Gripper fingers for blanks held by a round spigot of 15 to 22 mm: 800 a year, and the operator will replace them when worn.

Z = 0 is the jaw's top face, and Y is measured from the gripper's axis with the jaws shut. The jaw has M4 threads at Y 16.5 and 29.5, each with a 6 mm centring sleeve standing 2.3 mm out. It opens 6 mm along Y, and an identical finger faces this one. The blank's axis lies on the gripper's axis, along Z, and must be centred by the two fingers at about Z 77. The blank is approached end first. At 8 bar a finger presses with 280 N. Screws beside the jaw, at X ±13.5, must stay reachable with the fingers on. The finger works in coolant and chips.

Two facing vees centre a round blank. With a 130° vee 11 mm wide, and the pad 4.8 mm from the axis when shut, 6 mm of jaw travel covers 13.4 to 24.2 mm, so 15 to 22 mm has reserve at both ends. The pad is 18 mm long, with its middle at Z 76.7.

The column is 14 × 14 mm, which keeps the screws at X ±13.5 free. The inner M4 screw lies under it, so a 7.5 mm hole runs down from the tip for the screw and its key. That hole sets the strength. At the column's foot 280 N × 64.7 mm = 18 N m gives about 49 MPa, well within aluminium 6061-T6.

A 12 mm foot reaches outward to the second screw, and both screws have seats for the sleeves.

The profile is milled with the finger lying on its side, then each vee flank on an angle plate.

The model, in build123d:

```python
"""Finger."""

import math
from typing import NamedTuple
from build123d import *

SLEEVE_D, SLEEVE_SEAT = 6, 2.5
FINGER_SCREW_YS, FINGER_SEAT = (16.5, 29.5), 7.5
FINGER_W, FINGER_L, FINGER_IN, FINGER_OUT, FINGER_FOOT_Y, FINGER_FOOT = 14, 85.7, 11.5, 25.5, 34.5, 12
FINGER_TAPER, FINGER_NOSE_Y, FINGER_PAD, FINGER_PAD_Y, FINGER_R = 10, 17.5, 18, 4.8, 2.2
VEE_W, VEE_SLOPE = 11, 25  # its flanks centre round blanks of 14 to 23 mm
FINGER_VEE = VEE_W / 2 * math.tan(math.radians(VEE_SLOPE))
Z = Vector(0, 0, 1)
POINT = 0.5 / math.tan(math.radians(59))  # a drill's point, in diameters


class Cut(NamedTuple):
    """What one tool leaves: a drill, flat (counterbore), seat, ream, tap, sink (90 degree countersink) or lead (a bore's chamfer)."""

    kind: str
    at: Vector
    way: Vector
    d: float
    depth: float
    pitch: float = 0


def drilled(at, way, d, depth):
    return [Cut("drill", Vector(at), Vector(way).normalized(), d, depth)]


def counterbore(at, way, d, depth):
    return [Cut("flat", Vector(at), Vector(way).normalized(), d, depth)]


def lead_in(at, way, d, depth=1):
    return [Cut("lead", Vector(at), Vector(way).normalized(), d, depth)]


def sleeve_seat(at, way):
    """An H7 seat with a flat floor for a 6 mm centring sleeve."""
    return [Cut("seat", Vector(at), Vector(way).normalized(), SLEEVE_D, SLEEVE_SEAT)] + lead_in(at, way, SLEEVE_D + 0.6)


def bore_out(cuts):
    for cut in cuts:
        r, plane = cut.d / 2, Plane(cut.at, z_dir=cut.way)
        tip = cut.depth + POINT * cut.d * (cut.kind == "drill")
        rim = {"sink": [(r + 0.2, -0.2)], "lead": [(r + 0.04, -0.04), (r - cut.depth, cut.depth)]}.get(cut.kind, [(r, 0), (r, cut.depth)])
        outline = Face(Wire.make_polygon([(a, 0, b) for a, b in [(0, rim[0][1]), *rim, (0, tip)]]))
        add(plane * Solid.revolve(outline, 360, Axis.Z), mode=Mode.SUBTRACT)


def sketch_of(points, plane=Plane.XY, rounds=()):
    """A polygon; rounds: (corner's index, radius)."""
    with BuildSketch(plane) as sketch:
        Polygon(*points, align=None)
        for k, radius in rounds:
            fillet(sketch.vertices().sort_by_distance((*points[k], 0))[0], radius)
    return sketch.sketch


def finger_holes():
    cuts = []
    for y, top in zip(FINGER_SCREW_YS, (FINGER_L, FINGER_FOOT + FINGER_R)):
        cuts += counterbore((0, y, top), -Z, 7.5, top - FINGER_SEAT) + drilled((0, y, 0), Z, 4.3, FINGER_SEAT + 0.5) + sleeve_seat((0, y, 0), Z)
    return cuts


pad = FINGER_L - FINGER_PAD
outline = [(FINGER_IN, 0), (FINGER_FOOT_Y, 0), (FINGER_FOOT_Y, FINGER_FOOT), (FINGER_OUT, FINGER_FOOT), (FINGER_OUT, FINGER_L - FINGER_TAPER),
           (FINGER_NOSE_Y, FINGER_L), (FINGER_PAD_Y, FINGER_L), (FINGER_PAD_Y, pad), (FINGER_IN, pad)]
with BuildPart() as finger:
    extrude(sketch_of(outline, Plane.YZ, [(3, FINGER_R), (4, FINGER_R), (8, FINGER_R)]), FINGER_W / 2, both=True)
    vee = [(-VEE_W / 2, FINGER_PAD_Y), (VEE_W / 2, FINGER_PAD_Y), (0, FINGER_PAD_Y + FINGER_VEE)]
    extrude(sketch_of(vee, Plane.XY.offset(pad)), FINGER_PAD, dir=Z, mode=Mode.SUBTRACT)
    bore_out(finger_holes())

result = finger.part
```
